This part ties an outdoor actuator's screw brake to the machine's 12 mm clevis pin, under 18 kN push or pull, in water and mud at -40 to +85 °C; 20,000 are needed a year. Measured forward from the pin's axis, it passes a cover's 28 mm bore from 20.6 to 29.6 mm, sealed by a 2 mm O-ring, takes a 6 mm high M27 x 1.5 nut behind the cover, and is keyed ahead of the bore by a 40.15 mm square socket, 3 mm deep, against 28.6 Nm. The brake, 36.2 mm across, starts at 34.1 mm with a 1.5 mm washer that must not turn (26.8 mm across, four 5.9 mm lobes on a 14.8 mm radius) and takes the push; a cup with an M45 x 1.5 thread and a stop at 65.3 mm takes the pull, and the screw's 12 mm end may creep back to 33.1 mm.

Both 18 kN loads and the water meet in this part, so I turn it in one piece from 303 stainless steel, which cuts freely and needs no coating. The square and the pin hole are milled and drilled afterwards.

The 12.2 mm hole crosses a 25.3 mm shank, turned to +0/-0.1 mm. At 25.2 mm this leaves 204 mm²: 18,000 / 204 = 88 MPa. The nut goes on over this shank, and an M27 x 1.5 nut's bore may be as small as 25.38 mm: a 25.4 mm shank could jam it by 0.02 mm, while this one clears it by at least 0.07 mm, for under 3% of that section. A 45 mm collar ahead of the cover's bore carries the 40 mm square.

The collar is bored to 38 mm, which leaves 0.9 mm round the brake. A pull runs through this sleeve, whose thinnest section, 42.8 mm outside at the thread relief, has 305 mm²: 59 MPa. Its front end stops against the cup, so turned lengths, not the tightening, set the brake's end play.

A pocket with four 6 mm lobes keeps the washer from turning. Behind it, a 14 mm recess, 1.5 mm deep, gives the creeping screw room. The O-ring's groove is 25 mm across, which squeezes the ring to 1.5 mm.

The part in FreeCAD (millimetres):

```python
"""Rear adapter. Its inner end goes over the finished brake and screws into the cup, up to the cup's floor.

The origin is the centre of the rear end face, 13.4 mm behind the pin's axis, and Z points forward.
The X_ values are places along the whole actuator; X_REAR is that of the rear end face.
"""

import math

import FreeCAD as App
import Part
from FreeCAD import Vector


def polar(r, angle, z=0):
    return Vector(r * math.cos(math.radians(angle)), r * math.sin(math.radians(angle)), z)


X_COLLAR = -45
PILOT_D = 28
PIN_HOLE, PIN_SINK = 12.2, 14.2
X_REAR, REAR_D, REAR_HOLE, REAR_PLAIN = -88, 25.3, 13.4, 27  # REAR_D +0/-0.1: the M27 x 1.5 nut passes over it
REAR_THREAD = 27
SQUARE, SQUARE_DEPTH = 40, 3  # keys the rear adapter in the cover
X_STACK = -40.5
WASHER = 1.5
DISC = 1.5
OUTER_HUB = 9
HUB_GAP = 0.2
CENTRE_HUB = 8
END_PLAY = 0.3
STACK_HALF = WASHER + DISC + OUTER_HUB + HUB_GAP + CENTRE_HUB / 2
X_FLOOR = X_STACK + 2 * STACK_HALF + END_PLAY
X_CUP = -19
CUP_D = 50
CUP_THREAD = 45
CUP_HOLE = 14
BRAKE_BORE = 38
WASHER_SEAT, LOBE_D, LOBE_R, LOBES = 27.2, 6, 14.8, range(45, 360, 90)


def rod(d, z0, z1):
    return Part.makeCylinder(d / 2, z1 - z0, Vector(0, 0, z0))


def turned(profile):
    """A profile of (diameter, z), revolved."""
    points = [Vector(d / 2, 0, z) for d, z in profile]
    half = Part.Face(Part.makePolygon(points + points[:1]))
    return half.revolve(Vector(0, 0, 0), Vector(0, 0, 1), 360)


def pin_hole(body, d, z):
    centre, axis = Vector(0, 0, z), Vector(1, 0, 0)
    hole = Part.makeCylinder(PIN_HOLE / 2, 2 * d, Vector(-d, 0, z), axis)
    body = body.cut(hole.rotated(centre, axis, 90))
    for side in (-1, 1):
        # 90 degree countersink, PIN_SINK wide at d / 2 and run on past the surface
        sink = Part.makeCone(PIN_SINK / 2 - 2, PIN_SINK / 2 + 1, 3,
                             Vector(side * (d / 2 - 2), 0, z), Vector(side, 0, 0))
        body = body.cut(sink.rotated(centre, axis, 90))  # seam to the side, clear of the countersunk faces
    return body


def ring(bore, d, z, length):
    return rod(d, z, z + length).cut(rod(bore, z - 1, z + length + 1))


REAR_LENGTH, SEAT, REAR_FLOOR = X_FLOOR - WASHER - X_REAR, X_COLLAR - X_REAR, X_STACK - X_REAR
REAR_PROFILE = [(REAR_D - 1.6, 0), (REAR_D, 0.8), (REAR_D, REAR_PLAIN), (REAR_THREAD, REAR_PLAIN + 0.8), (REAR_THREAD, SEAT - 6.5),
                (PILOT_D - 0.1, SEAT - 6), (PILOT_D - 0.1, SEAT), (CUP_THREAD - 1, SEAT), (CUP_THREAD, SEAT + 0.5),
                (CUP_THREAD, REAR_LENGTH - 1), (CUP_THREAD - 2, REAR_LENGTH)]
REAR_GROOVES = [(24.8, SEAT - 9.5), (25, SEAT - 5), (42.8, X_CUP - 3.5 - X_REAR)]  # thread relief, O-ring, thread relief
SEAL_GROOVE = 3


def washer_seat(z0, z1):
    """A round seat with a lobe at each of LOBES, drawn as one outline."""
    r = WASHER_SEAT / 2
    # half the angle that a lobe takes out of the round
    half = math.degrees(math.acos((r**2 + LOBE_R**2 - (LOBE_D / 2)**2) / (2 * r * LOBE_R)))
    edges = []
    for angle in LOBES:
        start, end = polar(r, angle - half, z0), polar(r, angle + half, z0)
        following = polar(r, angle + 90 - half, z0)
        edges.append(Part.Arc(start, polar(LOBE_R + LOBE_D / 2, angle, z0), end).toShape())
        edges.append(Part.Arc(end, polar(r, angle + 45, z0), following).toShape())
    return Part.Face(Part.Wire(edges)).extrude(Vector(0, 0, z1 - z0))


part = turned([(0, 0), *REAR_PROFILE, (0, REAR_LENGTH)])
for d, z in REAR_GROOVES:
    part = part.cut(ring(d, CUP_D, z, SEAL_GROOVE))

around = rod(2 * SQUARE, SEAT, SEAT + SQUARE_DEPTH + 0.5)
key = Part.makeBox(SQUARE, SQUARE, SQUARE_DEPTH + 2.5, Vector(-SQUARE / 2, -SQUARE / 2, SEAT - 1))
part = part.cut(around.cut(key))

part = pin_hole(part, REAR_D, REAR_HOLE)
part = part.cut(rod(BRAKE_BORE, REAR_FLOOR + WASHER, REAR_LENGTH))
part = part.cut(washer_seat(REAR_FLOOR, REAR_FLOOR + WASHER))
part = part.cut(rod(CUP_HOLE, REAR_FLOOR - DISC, REAR_FLOOR))  # room for the screw's end as the lining wears

result = part
Part.show(result)
```
